A grapple's slew motor and oil valves stand on a round steel floor 400 mm across, under a bolted flange. Design the front half of the wall around them; a back half meets it on the centre line.

From the turning axis (x right, y back) and the floor:
- The motor reaches x = 161 and is 156 mm high. The valve block reaches x = -98 and y = -75.
- Flange nuts need the space beyond y = -148, x = 185 and x = -185.
- Four hoses leave to the left at y = -44, -14, 14 and 44, which are 65, 76, 54 and 65 mm up. Their nuts start at x = -176 and must stay outside.
- A valve's adjuster, 29 mm across its corners, comes out forwards at x = -60, 65 mm up.
- Covers: front 200 × 110 with M12 screws at ±85 and ±41; left 152 × 110 at ±62 and ±41. Both are centred 60 mm up. Their weld nuts need 14 mm holes.
- Load: 15 kN down, shared with the back half, and knocks from rubble.
- 300 a year, without press tools.

A wall bent from one strip needs no corner seams, so I laser-cut 6 mm S355 and bend it four times to an inner radius of 12 mm. Between the two halves, two butt seams remain.

The flats lie at x = -152, y = -138 and x = 177. That clears the motor and block, and leaves the flange nuts 8 mm or more outside. On the left, wall and 5 mm cover end at x = -157, short of the hose nuts. The height of 159 mm clears the motor by 3 mm.

The front window is 156 × 54 mm, wide enough for the adjuster at x = -60. Half of a 114 × 52 mm window for the hoses is cut in the left end. Six 14 mm holes seat the weld nuts.

Load doesn't set the thickness: with windows like these in both halves, about 650 mm of wall remains, and 15 kN on it is only 3.8 MPa. The 6 mm is there for knocks and sound welds.

CAD program (CadQuery, mm):

```python
"""Front wall."""

import cadquery as cq


def corners(x, y, about=(0, 0)):
    return [(about[0] + i * x, about[1] + j * y) for i, j in ((1, 1), (-1, 1), (-1, -1), (1, -1))]


WALL_T, WALL_H = 6, 159
BEND_R = 12
HEAD_PLAN = [(-152, -85), (-125, -138), (125, -138), (177, -84)]  # the front half, from the left
HEAD_LEFT, HEAD_FRONT = HEAD_PLAN[0][0], HEAD_PLAN[1][1]
COVER_UP = 60
COVER_R = 10
COVER_ROWS = 41
HEAD_COVER_SCREWS, PORT_COVER_SCREWS = corners(85, COVER_ROWS), corners(62, COVER_ROWS)
HEAD_WINDOW = (156, 54)
PORT_WINDOW = (114, 52)
WELD_NUT_HOLE = 14
PORT_UP = 65


def head_block(inset):
    outline = cq.Workplane("XY").polyline(HEAD_PLAN + [(x, -y) for x, y in HEAD_PLAN[::-1]]).close()
    if inset:
        outline = outline.offset2D(-inset, "intersection")
    return outline.extrude(WALL_H).edges("|Z").fillet(max(BEND_R + WALL_T - inset, BEND_R))


back_half = cq.Workplane("XY").box(400, 200, WALL_H, centered=(True, False, False))
wall = head_block(0).cut(head_block(WALL_T)).cut(back_half)

head_window = (
    cq.Workplane("XZ", origin=(0, HEAD_FRONT, COVER_UP))
    .rect(*HEAD_WINDOW)
    .extrude(-WALL_T)
    .edges("|Y")
    .fillet(COVER_R)
)
port_window = (
    cq.Workplane("YZ", origin=(HEAD_LEFT, 0, PORT_UP))
    .rect(*PORT_WINDOW)
    .extrude(WALL_T)
    .edges("|X")
    .fillet(COVER_R)
)
wall = wall.cut(head_window).cut(port_window)

# Cover screws of the front half
head_holes = (
    cq.Workplane("XZ", origin=(0, HEAD_FRONT, COVER_UP))
    .pushPoints(HEAD_COVER_SCREWS)
    .circle(WELD_NUT_HOLE / 2)
    .extrude(-(WALL_T + 1))
)
port_holes = (
    cq.Workplane("YZ", origin=(HEAD_LEFT, 0, COVER_UP))
    .pushPoints([(y, z) for y, z in PORT_COVER_SCREWS if y < 0])
    .circle(WELD_NUT_HOLE / 2)
    .extrude(WALL_T + 1)
)
wall = wall.cut(head_holes).cut(port_holes)

result = wall
```
